Vibration drives flat brass parts up the inside of a round bowl. They need a path from the floor to an exit in the wall.

Datum: the bowl's axis and floor. Angles run clockwise from -x, seen from above, which is also the way parts climb.
- Wall: 148 mm inner radius, 128 mm high; the path is welded to it.
- A ramp ends at 114°, 2.4 mm above the floor.
- The exit opens from 272° to 312°, with its sill at height 100. Parts must leave at its far end from above the sill.
- Parts are 20 x 17.5 mm and 2 mm high, 3.5 g each, and should travel in one row.
- A wiper 12 mm high stands over the last turn, 2.6 mm above the path.
- A second wiper, welded across the path from 295° to its end, turns the parts out through the exit.
- Motion: 0.2 degrees of twist and 0.17 mm of lift each way at 50 Hz.
- 60 a year.

From 114° to 312° is 198 degrees plus whole turns. With two whole turns the path winds 918 degrees and rises 102 mm, at 40 mm a turn. The slope is 40 / (2π × 137) = 0.046, or 2.7 degrees. With one whole turn it would be 4.4 degrees, harder for parts to climb. Between turns, 38 mm stays free for parts and for fingers.

The path is 22 mm wide. A part lies fully on it either way round. A second part beside it would have its centre at least 25 mm from the wall, beyond the edge, and falls back.

Its top ends 104 mm above the floor, so parts step down 4 mm to the exit.

The piece is 22 x 2 mm stainless flat bar, wound on edge. That stretches the outer edge by 11 / 137 = 8 %, which 304 takes cold. The inner edge is squeezed by as much and would buckle, so grooved rollers must hold the bar flat while it is wound.

The part in CadQuery (millimetres):

```python
"""Right spiral, the left one's mirror image.

It starts on -x, with the middle of its thickness on z = 0. In the bowl it is turned
114 degrees clockwise and lies 1 mm higher, so that its start rests on the floor.
"""

import cadquery as cq

BOWL_T = 2
BOWL_R = 150
SPIRAL_W = 22
SPIRAL_PITCH = 40
SPIRAL_TURN = 918
SPIRAL_R = BOWL_R - BOWL_T - SPIRAL_W / 2


def make_left_spiral():
    path = cq.Wire.makeHelix(SPIRAL_PITCH, SPIRAL_PITCH * SPIRAL_TURN / 360, SPIRAL_R)
    return (
        cq.Workplane("XZ", origin=(SPIRAL_R, 0, 0))
        .rect(SPIRAL_W, BOWL_T)
        .sweep(path, isFrenet=True)
    )


shape = make_left_spiral()

result = shape.mirror("YZ")
```
